- Seals the rear cover of a servo motor to IP65. All positions are from the motor's axis.
- Seat: a rebate 1 mm deep in the housing's end face. The cover closes on metal round it, so the closed height is fixed.
- Rebate outline: 86.6 mm across in x and in y. The y sides end at x = ±28 and drop straight to y = ±35.6; 45° edges, 45 mm from the axis, run from there to the x sides. Outer corners have a 5 mm radius.
- Inside: the housing's opening is 80 mm across and must stay clear for the cover's centring lip. Eight flutes, 10 mm in diameter and centred at (±20.2, ±34.6) and (±33, ±18.3), widen it and cut into the rebate's floor.
- Screws: four M3 at (±39.4, ±24.2), right on the 45° edges. Water can come in along them.
- The cover is thin and the screws are up to 79 mm apart, so little force is available between them.
- About 110 °C at the housing; 10,000 a year.

With screws up to 79 mm apart, a thin cover would bow over solid rubber and leak midway. Closed-cell silicone sponge needs little force and stands the heat. At 1.5 mm thick in a 1 mm rebate it is squeezed by a third, and the metal seat keeps it from being crushed further.

The outline follows the rebate with 0.2 mm of play, and the bore is 80 mm, level with the housing's opening. The narrowest strips, on the four flat sides, are 3.1 mm wide.

The screws stand on the rebate's edge. A hole there would break out, so the outline has an open notch 4.2 mm wide round each screw and passes it on the inside. Water that follows a thread therefore stays outside the seal. The seal is weakest here: between each notch and the flute beside it, only 1.6 mm of the ring rests on the housing, and 1.4 mm if the ring lies over by its play.

The flat ring with no small holes is cut in one stroke on a steel-rule die.

The part in CadQuery (millimetres):

```python
"""Cover gasket."""

from math import cos, radians, sin, sqrt
import cadquery as cq

GASKET_T = 1.5
REAR_CROSS = (44.5, 29.5, 6.5, 29.2, 29.7, 1, 46.2)
RECESS_R = 1.2
HOUSING_R = 40
COVER_X, COVER_Y = 39.4, 24.2  # M3 cover screws at 0.6 Nm


def polar(r, degrees):
    return r * cos(radians(degrees)), r * sin(radians(degrees))


def turned(corners, degrees):
    """Corners (x, y, ...) turned about the axis."""
    c, s = polar(1, degrees)
    return [(x * c - y * s, x * s + y * c, *rest) for x, y, *rest in corners]


def four(x, y):
    return [(x, y), (-x, y), (-x, -y), (x, -y)]


def plate(corners, thickness):
    """A flat plate through corners (x, y, radius)."""
    body = cq.Workplane("XY").polyline([c[:2] for c in corners]).close().extrude(thickness)
    for radius in sorted({c[2] for c in corners if c[2]}):
        spots = [cq.Vector(x, y, thickness / 2) for x, y, r in corners if r == radius]
        body = (
            body.edges("|Z")
            .filter(lambda e: any((e.Center() - s).Length < 1e-4 for s in spots))
            .fillet(radius)
        )
    return body


def shrunk(sizes, by):
    """The sizes of a cross that lies inside another."""
    return [size - by * (k != 5) for k, size in enumerate(sizes)]


COVER_SPOTS = four(COVER_X, COVER_Y)
REBATE_RIM = 1.2
REBATE_R = 5


def rebate_corners(inset=0, notch=()):
    """The gasket's rebate, or an outline inside it. Outside its 45° edges the housing's metal is left standing, and the cover is screwed down there."""
    half, _, _, side, _, _, corner = shrunk(REAR_CROSS, REBATE_RIM + inset)
    reach, r = corner * sqrt(2), REBATE_R - inset
    quarter = [(half, reach - half, r), *notch, (side, reach - side, RECESS_R + inset), (side, half, r)]
    upper = quarter + [(-x, y, r) for x, y, r in quarter[::-1]]
    return upper + [(-x, -y, r) for x, y, r in upper]


GASKET_BORE, GASKET_PLAY, GASKET_NOTCH, GASKET_NOTCH_R = 2 * HOUSING_R, 0.2, 4.2, 1.7


def gasket_corners():
    """The gasket lies in its rebate, and a notch takes it past each cover screw on the inside."""
    [(u, v)], half = turned(COVER_SPOTS[:1], -45), GASKET_NOTCH / 2
    edge = REAR_CROSS[-1] - REBATE_RIM - GASKET_PLAY
    notch = [(edge, v - half, 0), (u - half, v - half, GASKET_NOTCH_R), (u - half, v + half, GASKET_NOTCH_R), (edge, v + half, 0)]
    return rebate_corners(GASKET_PLAY, turned(notch, 45))


gasket = (
    plate(gasket_corners(), GASKET_T)
    .faces(">Z")
    .workplane(origin=(0, 0, 0))
    .hole(GASKET_BORE)
)

result = gasket
```
